- Joins a toy's front leg to its shoulder and swings it about 20°. 100,000 a year.
- Datum: mid-plane (out), front paw tips (back), floor (up), in mm.
- Shoulder: fixed steel axle, 5 mm across, at 52 back and 54 up. Free length for a hub: 20.8 to 29.7 out.
- Drive: a 4 mm acetal pin at 66 back and 56.5 up, reaching from 25.4 to 29.8 out. It moves mainly up and down, but also about 1 mm towards and away from the axle.
- Leg: two shells that meet on an upright plane, which runs from 49.5 out at the paw tip inward at 31° to the fore-and-aft line. They let this part in at the top, about 41 up, and have a level rib, 1.2 mm thick, at 21.5 up to hold it.
- Worst load: 25 N upward on the sole, 28 mm ahead of the axle and about 40 mm out.

Leg and shoulder do not line up: the axle's hub sits about 25 mm out, while the leg's joint plane is 33.6 mm out where the rib is. The lever therefore runs forward and down from its hub and then leans outward into the leg.

It is one PA6 moulding, drawn sideways. The hub is 8.6 mm long, to resist the leg's sideways tilt, with a 5.15 mm bore.

A tab 2.5 mm thick takes the drive pin in a slot 4.25 mm wide and 1.6 mm longer, pointing at the axle. A round hole would jam on the pin's in-and-out movement.

Below the hub the arm is a channel, about 10.1 mm wide with 2.3 mm flanges and open towards the body, so no thick section sinks. 25 N × 28 mm = 700 N mm bends it at about 7 MPa, and the paw's sideways offset, 25 N × 15 mm, adds about 8.

At the leg's rib it narrows to a neck of 6.6 × 4 mm with shoulders above and below. Closing the shells locks it in.

The part in build123d (millimetres):

```python
"""Shoulder lever left."""

import functools
import math
from build123d import *

RIB = 1.2
RIB_DRAFT = 0.6
PLAY = 0.25
SLIP = 0.15
PAW_TIP, LEG_TOE = (49.5, 0, 0), 31
LEG_SCREWS = [(25.5, 13, 9), (45, 21.5, 6.4)]  # the screws that join the leg's shells: distance from the paw tip along their joint plane, up, diameter of the sunk hole for the head
LEG_RIB_Z = LEG_SCREWS[1][1]  # a rib in each shell grips the neck of the shoulder lever's root
SHOULDER_AT = (52, 54)
FRONT_PIN = (66, 56.5)
PIN_D = 4
TAB_X = (25.8, 28.3)
TAB = [(46.5, 39.7), (60, 45), (72, 50), (72, 63.5), (49, 59.5), (44, 48)]
AXLE_D = 5
AXLE_BOSS = 7.6
SHOULDER_HUB = 10.8
SHOULDER_X = (21, 29.6)
ROOT_WAY, ROOT_WIDE, ROOT_STRAIGHT, ROOT_BEND, ROOT_NECK_Y, ROOT_NECK, ROOT_SHOULDER, ROOT_FLANGE = 230, 10.4, 16, 41.3, 26.5, (4, 6.6), 1.5, 2.6


def lean(degrees):
    return math.tan(math.radians(degrees))


def middle(ring):
    return sum(ring, Vector()) / len(ring)


def facing(ring):
    centre = middle(ring)
    return sum(((a - centre).cross(b - centre) for a, b in zip(ring, ring[1:] + ring[:1])), Vector()).normalized()


def loop(points):
    return Wire([Edge.make_spline(points, periodic=True, parameters=list(range(len(points) + 1)))])


def post(start, way, d, long, draft=0.0):
    """A round pin, boss or hole, d across at its start; a positive draft widens it along its way."""
    base = Plane(start, z_dir=way)
    return Solid.make_cone(d / 2, d / 2 + long * lean(draft), long, base) if draft else Solid.make_cylinder(d / 2, long, base)


def lateral(at, x0, x1, d, draft=0.0):
    """A post along x at (y, z), d across at x0."""
    return post((x0, *at), (x1 - x0, 0, 0), d, abs(x1 - x0), draft)


def grown(outline, by):
    """The outline moved outward."""
    points = [Vector(*tuple(p)[:2]) for p in outline]
    hand, out = math.copysign(1, facing(points).Z), []
    for before, point, after in zip(points[-1:] + points, points, points[1:] + points[:1]):
        a, b = (point - before).normalized(), (after - point).normalized()
        out.append(point + Vector(a.Y + b.Y, -a.X - b.X) * (hand * by / (1 + a.dot(b))))
    return out


def prism(plane, outline, start, end, draft=0.0, radius=0.0, smooth=False):
    """The outline drawn from start to end over the plane; a positive draft widens it on the way."""
    wires = []
    for height, by in ((start, 0), (end, abs(end - start) * lean(draft))):
        points = [plane.from_local_coords(p + Vector(0, 0, height)) for p in grown(outline, by)]
        wire = loop(points) if smooth else Wire.make_polygon(points)
        wires.append(Face(wire).fillet_2d(radius, wire.vertices()).outer_wire() if radius else wire)
    return Solid.make_loft(wires, ruled=True) if draft else Solid.extrude(Face(wires[0]), plane.z_dir * (end - start))


def towards(at, degrees, far):
    return at[0] + far * math.cos(math.radians(degrees)), at[1] + far * math.sin(math.radians(degrees))


def bearing(a, b):
    return math.degrees(math.atan2(b[1] - a[1], b[0] - a[0]))


SIDE = Plane.YZ
PLAN = Plane.XY


def on_root(along, behind):
    """A point so far down the shoulder lever from its pivot, and so far behind its middle."""
    return towards(towards(SHOULDER_AT, ROOT_WAY, along), ROOT_WAY + 90, behind)


def inside_of(x, past_seam):
    """All that lies inside a face of the lever: it runs at x, and from the bend on leans out to so far past the leg's seam at the neck."""
    slope = (PAW_TIP[0] - ROOT_NECK_Y * lean(LEG_TOE) + past_seam - x) / (ROOT_BEND - ROOT_NECK_Y)
    return prism(PLAN, [(0, 100), (x, 100), (x, ROOT_BEND), (x + slope * (ROOT_BEND + 10), -10), (0, -10)], -20, 100)


@functools.cache
def lever_root():
    """The bar from the pivot into the leg; its neck lies in the leg's rib."""
    neck, foot, gap = ROOT_NECK[1] / 2, ROOT_NECK[1] / 2 + ROOT_SHOULDER, RIB / 2 + 0.05
    edge = lambda way: [on_root(0, way * ROOT_WIDE / 2), on_root(ROOT_STRAIGHT, way * ROOT_WIDE / 2),
                        *((ROOT_NECK_Y + way * half, LEG_RIB_Z + up) for half, up in ((foot, gap + 1.5 * (way < 0)), *[(foot, gap)] * (way < 0), (neck, gap), (neck, -gap), (foot, -gap), (foot, -gap - 2.5)))]
    with BuildPart() as root:
        add(prism(SIDE, edge(-1) + edge(1)[::-1], 39, SHOULDER_X[0] - 1, -RIB_DRAFT))
        add(inside_of(TAB_X[1], ROOT_NECK[0] / 2), mode=Mode.INTERSECT)
        add(inside_of(SHOULDER_X[0] + 0.3, -ROOT_NECK[0] / 2), mode=Mode.SUBTRACT)
    return root.part


@functools.cache
def make_shoulder_lever_left():
    """The drive pin works in the slot of its tab."""
    hollow = ROOT_WIDE / 2 - ROOT_FLANGE
    channel = [on_root(SHOULDER_HUB / 2 - 0.2, -hollow), on_root(ROOT_STRAIGHT, -hollow), on_root(32, -1.3), on_root(32, 0.7), on_root(ROOT_STRAIGHT, hollow), on_root(SHOULDER_HUB / 2 - 0.2, hollow)]
    with BuildPart() as lever:
        with BuildSketch(SIDE.offset(TAB_X[0])) as tab:
            Polygon(*TAB, align=None)
            fillet(tab.vertices().sort_by(Axis.Y)[-3:], 5.5)
            with Locations(Location(FRONT_PIN, bearing(SHOULDER_AT, FRONT_PIN))):
                SlotCenterToCenter(1.6, PIN_D + PLAY, mode=Mode.SUBTRACT)
        extrude(amount=TAB_X[1] - TAB_X[0], dir=(1, 0, 0))
        add(lever_root())
        add(lateral(SHOULDER_AT, TAB_X[1], SHOULDER_X[0], SHOULDER_HUB, -RIB_DRAFT))
        add(lateral(SHOULDER_AT, TAB_X[1], SHOULDER_X[1], AXLE_BOSS))
        add(prism(SIDE, channel, 39, SHOULDER_X[0] - 1, RIB_DRAFT, radius=0.6) & inside_of(TAB_X[0], -0.5), mode=Mode.SUBTRACT)
        add(lateral(SHOULDER_AT, *SHOULDER_X, AXLE_D + SLIP), mode=Mode.SUBTRACT)
    return lever.part


result = make_shoulder_lever_left()
```
